This plate holds two swivelling linear actuators side by side. Datum: the foot's top face, on the centre line, at the plate's mid-thickness.

- Foot: a groove 12.1 mm wide, 140 mm long and 1.5 mm deep takes the plate. Gussets 3 mm thick brace it at ±53 mm, front and rear.
- Bearings: two spherical bearings, 26 mm outside with a 9 mm wide outer ring and a 22 mm ball, centred at ±53 mm and 81 mm up.
- Bearing caps, in front: four M3 screws each, 17.5 mm from the bearing's centre on the diagonals.
- Roll pegs, 4 mm, behind: 16.5 mm inboard of each bearing's centre.
- Circuit board: M3 at ±16.5 mm, 13 mm up.
- Lead clips, behind: M3 at ±46 mm, 46 mm up.
- A straight socket key passes over the centre line, 29 mm up.

Each actuator pushes or pulls with up to 220 N, square to the plate. Dry indoor use; 5 a year.

Each post is a cantilever. With a 34 × 12 mm section, 220 N at 81 mm gives 220 × 81 / 816 = 22 MPa at the foot before the gussets help, low even for 6061 softened by a weld.

I mill the outline from 12 mm plate as one piece: two posts with 44 mm round heads, joined by a cross wall 33 mm high. One plate keeps both bearings in line. The wall also carries the board, and a round-bottomed notch 14 mm wide lets the key through.

The plate stands in the foot's groove and is welded there. Welding pulls it, so the bearing seats and holes are machined afterwards. Each seat is bored 10.5 mm deep from the front, to a press fit. A 23 mm hole goes on through and clears the ball, leaving a ledge 1.5 mm thick that takes the actuator's rearward force. The M3 threads have 3 mm of metal on either side, toward the seat and toward the rim. Anodising comes last, with the bearing seats and peg holes plugged: a film 0.01 mm thick would close them by about 0.01 mm and make the press fits too tight.

CAD program (FreeCAD, mm):

```python
"""Stand upright."""

import math

import FreeCAD as App
import Part
from FreeCAD import Vector

AXIS_Z = 49  # the key's height. This and POST_Z count from the bench top, 20 mm below the foot's top; all other heights count from the foot's top
POST_Y = 53
POST_Z = 101
PITCH = {2: 0.4, 3: 0.5, 4: 0.7, 5: 0.8, 6: 1}
CORE = {2: 1.6, 3: 2.5, 4: 3.3, 5: 4.2, 6: 5}
LEAD_IN = 0.4
TIGHT = 0.02
BASE_T = 12
FOOT_T = 8
FOOT_TOP = BASE_T + FOOT_T
WELD_SINK = 1.5
POST_T, POST_W, POST_HEAD_R, POST_BLEND, WALL_H = 12, 34, 22, 8, 33
POST_H = POST_Z - FOOT_TOP
KEY_NOTCH_R = 7  # lets the straight socket key through
SWIVEL_D = 26
SWIVEL_OUTER_W = 9
SWIVEL_SEAT = SWIVEL_D - TIGHT  # N7
POST_BORE = 23
PEG_D = 4
PEG_R = 16.5
PEG_DEPTH = 8
COLLAR_SCREW_R = 17.5
JUNCTION_H = 13
JUNCTION_SCREW_Y = 16.5
CLIP_Y = 46
CLIP_H = 46
CLIP_TAP = 8
TO_X = Vector(1, 0, 0)
TO_MINUS_X = Vector(-1, 0, 0)


def polar(r, angle):
    return r * math.cos(math.radians(angle)), r * math.sin(math.radians(angle))


def diagonals(r):
    return [polar(r, 45 + 90 * k) for k in range(4)]


def outline(points, x):
    """A closed face through points (y, z) at x. A third item is a point (y, z) on the arc that reaches the point."""
    edges = []
    for a, b in zip(points, [*points[1:], points[0]]):
        start, end = Vector(x, *a[:2]), Vector(x, *b[:2])
        if len(b) == 3:
            edges.append(Part.Arc(start, Vector(x, *b[2]), end).toShape())
        else:
            edges.append(Part.LineSegment(start, end).toShape())
    return Part.Face(Part.Wire(edges))


def drilled(p, way, d, depth, lead_in=0.0):
    """The cutters of a hole from p along way."""
    cutters = [Part.makeCylinder(d / 2, depth, p, way)]
    if lead_in:
        cutters.append(Part.makeCone(d / 2 + lead_in, d / 2, lead_in, p, way))
    return cutters


def tapped(p, way, d, depth):
    """A blind tapped hole, drilled three pitches deeper."""
    return drilled(p, way, d, depth) + drilled(p, way, CORE[d], depth + 3 * PITCH[d])


def upright_outline():
    """Two round-headed posts on a cross wall, counter-clockwise in y and z."""
    side, reach = POST_W / 2, POST_HEAD_R + POST_BLEND
    drop = math.sqrt(reach**2 - (side + POST_BLEND) ** 2)
    neck = (side + POST_BLEND) * POST_HEAD_R / reach, drop * POST_HEAD_R / reach
    du, dv = polar(POST_BLEND, math.degrees(math.atan2(drop, side + POST_BLEND)) / 2)
    blend = side + POST_BLEND - du, POST_H - drop + dv  # halfway along the blend

    def post(y):
        return [
            (y + side, POST_H - drop),
            (y + neck[0], POST_H - neck[1], (y + blend[0], blend[1])),
            (y - neck[0], POST_H - neck[1], (y, POST_H + POST_HEAD_R)),
            (y - side, POST_H - drop, (y - blend[0], blend[1])),
        ]

    inner, r, axis = POST_Y - side, KEY_NOTCH_R, AXIS_Z - FOOT_TOP
    notch = [(r, WALL_H), (r, axis), (-r, axis, (0, axis - r)), (-r, WALL_H)]
    inset = POST_BLEND - polar(POST_BLEND, 45)[0]
    saddle = [
        (inner, WALL_H + POST_BLEND),
        (inner - POST_BLEND, WALL_H, (inner - inset, WALL_H + inset)),
        *notch,
        (POST_BLEND - inner, WALL_H),
        (-inner, WALL_H + POST_BLEND, (inset - inner, WALL_H + inset)),
    ]
    return [(POST_Y + side, -WELD_SINK), *post(POST_Y), *saddle, *post(-POST_Y), (-POST_Y - side, -WELD_SINK)]


PEGS = [(-POST_T / 2, side * (POST_Y - PEG_R), POST_H) for side in (-1, 1)]

upright = outline(upright_outline(), -POST_T / 2).extrude(Vector(POST_T, 0, 0))

holes = []
for y in (-POST_Y, POST_Y):
    p = Vector(POST_T / 2, y, POST_H)
    holes += drilled(p, TO_MINUS_X, SWIVEL_SEAT, (POST_T + SWIVEL_OUTER_W) / 2, LEAD_IN)
    holes += drilled(p, TO_MINUS_X, POST_BORE, POST_T)
    for u, v in diagonals(COLLAR_SCREW_R):
        holes += tapped(p + Vector(0, u, v), TO_MINUS_X, 3, 8)
for y in (-JUNCTION_SCREW_Y, JUNCTION_SCREW_Y):
    holes += drilled(Vector(POST_T / 2, y, JUNCTION_H), TO_MINUS_X, 3, POST_T)
for y in (-CLIP_Y, CLIP_Y):
    holes += tapped(Vector(-POST_T / 2, y, CLIP_H), TO_X, 3, CLIP_TAP)
for p in PEGS:
    holes += drilled(Vector(*p), TO_X, PEG_D - TIGHT, PEG_DEPTH, 0.3)

result = upright.cut(holes).removeSplitter()
Part.show(result)
```
